This link joins a microphone mount's frame to its tilting joint. Origin on the pivot axis, X, in the frame's mid-plane.

- Frame: a 10 mm S355 steel rod, parallel to the pivot axis and 36 mm from it. The joint is permanent.
- Stand side: a brass cheek with its face at X = 4.1 mm. It has 24 radial V-grooves of 60 degrees, between radii of 5.5 and 8.5 mm.
- Clamp: a 6 mm stud along the axis, with a 12 mm washer pressing from the -X side.
- A shoulder on the stand side lies 14.5 mm below the pivot. The link must swing at least 180 degrees over it once the teeth are parted.
- It must hold 1.5 N m in steps of 15 degrees.
- Painted assembly, indoor use. Quantity: 400 a year.

Twenty-four mating teeth give the 15 degree steps and hold by shape. At a mean radius of 7 mm, 1.5 N m is 214 N, or about 9 N a tooth.

I use S355 steel, the same as the rod, so that it welds without trouble. The outline is laser-cut from 8 mm plate, the face is milled down to 6 mm inside and outside the toothed ring, and the teeth are milled with a 60 degree cutter.

The plate is 6 mm thick, with a toothed ring standing 2 mm proud. Its crests reach X = 5 mm, so the teeth mesh 0.9 mm deep. The round end has a 12.5 mm radius and passes the shoulder with 2 mm to spare.

From there it tapers to a 10 mm neck, where 1.5 N m gives 15 MPa. The neck ends in a saddle that locates the rod for welding. The pivot hole is 6.1 mm. It must be masked for painting, as a coat of 0.05 mm on its wall would take up all of the stud's 0.1 mm play.

The model, in CadQuery:

```python
"""Lug. Z is the pivot axis, which the brief calls X; the rod lies toward -X."""

from math import cos, pi, radians, sin, tan
import cadquery as cq

YOKE_D = 10
YOKE_BACK = 35
PIVOT_Y, LUG_T, LUG_R, LUG_TAPER = 71, 6, 12.5, 22
LUG_HOLE, SADDLE = 6.1, 2.5
TEETH, TOOTH_FLANK, TOOTH_TIP, ROSETTE, ROSETTE_H = 24, 30, 0.45, (5.5, 8.5), 2  # face teeth lock the tilt in steps of 15 degrees
LUG_REACH = PIVOT_Y - YOKE_BACK
LUG_TANGENT = (-LUG_R * sin(radians(LUG_TAPER)), LUG_R * cos(radians(LUG_TAPER)))
LUG_NECK = (LUG_TANGENT[0] - (LUG_TANGENT[1] - YOKE_D / 2) / tan(radians(LUG_TAPER)), YOKE_D / 2)
FLANK_SLOPE = tan(radians(TOOTH_FLANK))
ROOT_SLOPE = pi / TEETH / 2 / FLANK_SLOPE
ROOT_ENDS = (ROSETTE[0] - 0.2, ROSETTE[1] + 0.2)


def tooth_groove():
    """A V-groove of a toothed face at z = 0."""
    inner, outer = ROOT_ENDS
    sections = []
    for rise in (0.01, ROSETTE_H):
        plane = cq.Plane(
            origin=(-rise * ROOT_SLOPE * FLANK_SLOPE ** 2, 0, rise - TOOTH_TIP),
            xDir=(1, 0, -ROOT_SLOPE),
            normal=(ROOT_SLOPE, 0, 1),
        )
        width = 2 * rise * FLANK_SLOPE
        slot = cq.Workplane(plane).center((inner + outer) / 2, 0).slot2D(outer - inner + width, width)
        sections.append(slot.val())
    return cq.Workplane(obj=cq.Solid.makeLoft(sections, True))


lug = (
    cq.Workplane("XY")
    .moveTo(SADDLE - LUG_REACH, -YOKE_D / 2)
    .lineTo(LUG_NECK[0], -LUG_NECK[1])
    .lineTo(LUG_TANGENT[0], -LUG_TANGENT[1])
    .threePointArc((LUG_R, 0), LUG_TANGENT)
    .lineTo(*LUG_NECK)
    .lineTo(SADDLE - LUG_REACH, YOKE_D / 2)
    .close()
    .extrude(LUG_T / 2, both=True)
)
saddle = cq.Workplane("XY").center(-LUG_REACH, 0).circle(YOKE_D / 2).extrude(LUG_T, both=True)
rosette = (
    cq.Workplane("XY", origin=(0, 0, LUG_T / 2))
    .circle(ROSETTE[1])
    .circle(ROSETTE[0])
    .extrude(ROSETTE_H)
)
lug = lug.cut(saddle).union(rosette)

groove = tooth_groove().translate((0, 0, LUG_T / 2 + ROSETTE_H))
for k in range(TEETH):
    lug = lug.cut(groove.rotate((0, 0, 0), (0, 0, 1), 360 * k / TEETH))

result = lug.cut(cq.Workplane("XY").circle(LUG_HOLE / 2).extrude(LUG_T, both=True))
```
